- Carries a drone's flight electronics on the deck plate, under a hood.
- Datum: centre of the rear cable hole in the deck; y forward.
- Deck: 3 mm aluminium with M3 threads under the modules' screws. Grommets with flanges 19 mm across and 1.5 mm high stand at y = 0 and y = 63. The rear one seals round its leads; the front one's 13 mm bore is open round three 3 mm leads.
- Flight controller: 64 x 40 mm, screws at x = ±37, y = 19 and 47.
- Two radio modules: 40 x 46 mm at x = ±68, screws at y = 51 and 107.
- Bare hub board: 82 x 50 x 1.6 mm, centred at y = 101, screws at x = ±37, y = 80 and 122. It is potted in place, at least 3 mm over its top.
- Free room: y = -17 to 145, 40 mm high. The deck's half width is 118 at y = 103 and 62 at y = 187. The front arms' locks take the rear corners: their near edges run from x = ±83, y = 6 to x = ±109, y = 24, and a screw head 7.6 mm across stands at x = ±77, y = -5.
- Some spray gets in and must run out. 4,000 a year.

The bare hub board decides the shape: it must be potted, so the tray needs a well that holds liquid resin. The well is 84 x 52 mm with walls 11.5 mm high, and it fits between the two radio modules. Posts lift the board 5 mm off the floor. Resin poured 10.5 mm deep then runs underneath and covers the board's top by 3.9 mm.

The rest is a shallow cup with 2 mm walls, 30 mm high, narrowing forward to stay on the deck and rearward to clear the arms' locks. I mould it in ASA, with all walls and posts drawn upward, so the mould needs no slides.

The tray has no screws of its own. The modules' eight screws pass through 3.4 mm holes in its floor into the deck and clamp everything together.

Two 19.4 mm holes clear the grommets. They let the floor lie flat on the deck, and water leaves the floor through the front one.

Water on top of the resin must get out too: the well's rim stands 1 mm above it, and unbroken it would hold up to 84 x 52 x 1 mm, or 4.4 ml. So the well's rear wall has a notch in its rim, 10 mm wide and 1 mm deep, down to the resin's level, and the water drops beside the front grommet. Tape shuts the notch until the resin has set; otherwise any that is poured too high runs out to the front grommet.

The part in FreeCAD (millimetres):

```python
"""Avionics tray. The brief's datum lies at (0, 259, 300) here; z = 300 is the deck's top."""

import math
import FreeCAD as App
import Part
from FreeCAD import Vector

WALL = 2
DRAFT = 1
CLEAR = {2: 2.4, 2.5: 2.9, 3: 3.4, 4: 4.5}  # clearance holes by thread
PLATE_T = 3
DECK_Z = 297
DECK_TOP = DECK_Z + PLATE_T
BAY_HALF, BAY_H = [(54, 246, 8), (110, 312, 12), (110, 352, 12), (80, 394, 12)], 30
RISER_Y = 259
RISER_D = 16
SENSOR_HOLE = (0, 322)
PILOT_Y = 292
PILOT_SCREWS = [(x, y) for x in (-37, 37) for y in (-14, 14)]
MODULE_AT = (68, 338)
MODULE_SCREWS = [(0, -28), (0, 28)]
HUB_BOARD, HUB_BOARD_Y, HUB_SCREWS, POTTING_H = (82, 50), 360, [(x, y) for x in (-37, 37) for y in (-21, 21)], 10.5


def lean(depth, draft=DRAFT):
    return abs(depth) * math.tan(math.radians(draft))


def oblong(w, h, r=0, x=0, y=0):
    return [(x - w / 2, y - h / 2, r), (x + w / 2, y - h / 2, r), (x + w / 2, y + h / 2, r), (x - w / 2, y + h / 2, r)]


def both_sides(half):
    return [*half, *((-x, *rest) for x, *rest in reversed(half))]


def shifted(spots, *by):
    return [(x + u, y + v) for u, v in by for x, y in spots]


def pair(spot):
    return [spot, (-spot[0], spot[1])]


def outline(corners, z, inset=0):
    """A wire of lines and corner arcs at height z, moved inward by inset."""
    points, path = [Vector(x, y, z) for x, y, r in corners], []
    for k, corner in enumerate(corners):
        a = (points[k] - points[k - 1]).normalize()
        b = (points[(k + 1) % len(points)] - points[k]).normalize()
        turn = math.atan2(a.cross(b).z, a.dot(b))
        tip = points[k] + Vector(-a.y - b.y, a.x + b.x, 0) * (inset / (1 + a.dot(b)))
        if corner[2]:
            r = max(corner[2] - inset * math.copysign(1, turn), 0.4)
            run = r * math.tan(abs(turn) / 2)
            path.append([tip - a * run, tip + (b - a).normalize() * (r / math.cos(turn / 2) - r), tip + b * run])
        else:
            path.append([tip])
    edges = []
    for here, following in zip(path, path[1:] + path[:1]):
        if len(here) > 1:
            edges.append(Part.Arc(*here).toShape())
        edges.append(Part.LineSegment(here[-1], following[0]).toShape())
    return Part.Wire(edges)


def drafted(corners, z0, z1, inset=0, edge=0):
    """An extrusion that narrows from z0 to z1, where its edge is bevelled."""
    back = math.copysign(edge, z1 - z0)
    rows = [(z0, inset), (z1 - back, inset + lean(z1 - back - z0))]
    if edge:
        rows.append((z1, inset + lean(z1 - z0) + edge))
    return Part.makeLoft([outline(corners, z, by) for z, by in rows], True, True)


def hollow(corners, z0, z1, wall, edge=0):
    """The room in a drafted cup that is open at z0."""
    way = math.copysign(1, z1 - z0)
    return drafted(corners, z0 - way, z1 - way * wall, wall - lean(1), max(edge - 0.6 * wall, 0))


def pegs(spots, d, root, tip, draft=0.6):
    """Drafted bosses: d across at the tip."""
    return [Part.makeCone(d / 2 + lean(tip - root, draft), d / 2, tip - root, Vector(x, y, root)) for x, y in spots]


def rods(spots, d, z0, z1):
    return [Part.makeCylinder(d / 2, z1 - z0, Vector(x, y, z0)) for x, y in spots]


DECK_WAYS = [(0, RISER_Y), SENSOR_HOLE]
BAY = both_sides(BAY_HALF)
HUB_POSTS, HUB_BOARD_Z = shifted(HUB_SCREWS, (0, HUB_BOARD_Y)), DECK_TOP + 7
HUB_WELL = oblong(HUB_BOARD[0] + 2, HUB_BOARD[1] + 2, 3, 0, HUB_BOARD_Y)


def hub_well(depth):
    floor = DECK_TOP + WALL
    return drafted(HUB_WELL, floor + depth, floor, -lean(depth)).cut(pegs(HUB_POSTS, 4.6, floor, HUB_BOARD_Z))


floor = DECK_TOP + WALL
tray = drafted(BAY, DECK_TOP + BAY_H, DECK_TOP, edge=2)
tray = tray.cut(hollow(BAY, DECK_TOP + BAY_H, DECK_TOP, WALL, 2))
tray = tray.fuse(drafted(HUB_WELL, floor, floor + POTTING_H + 1, -1.8)).removeSplitter()
tray = tray.cut(hub_well(POTTING_H + 1))
tray = tray.cut(drafted(oblong(10, 6, 0, 0, HUB_WELL[0][1]), floor + POTTING_H + 2, floor + POTTING_H))  # drains the resin's top; taped shut while it sets
tray = tray.cut(rods(HUB_POSTS, 1.7, floor - 0.5, HUB_BOARD_Z))
tray = tray.cut(rods(shifted(PILOT_SCREWS, (0, PILOT_Y)) + shifted(MODULE_SCREWS, *pair(MODULE_AT)), CLEAR[3], DECK_TOP, floor))
tray = tray.cut(rods(DECK_WAYS, RISER_D + 3.4, DECK_TOP, floor))  # the tray drains through the sensors' grommet

result = tray
Part.show(result)
```
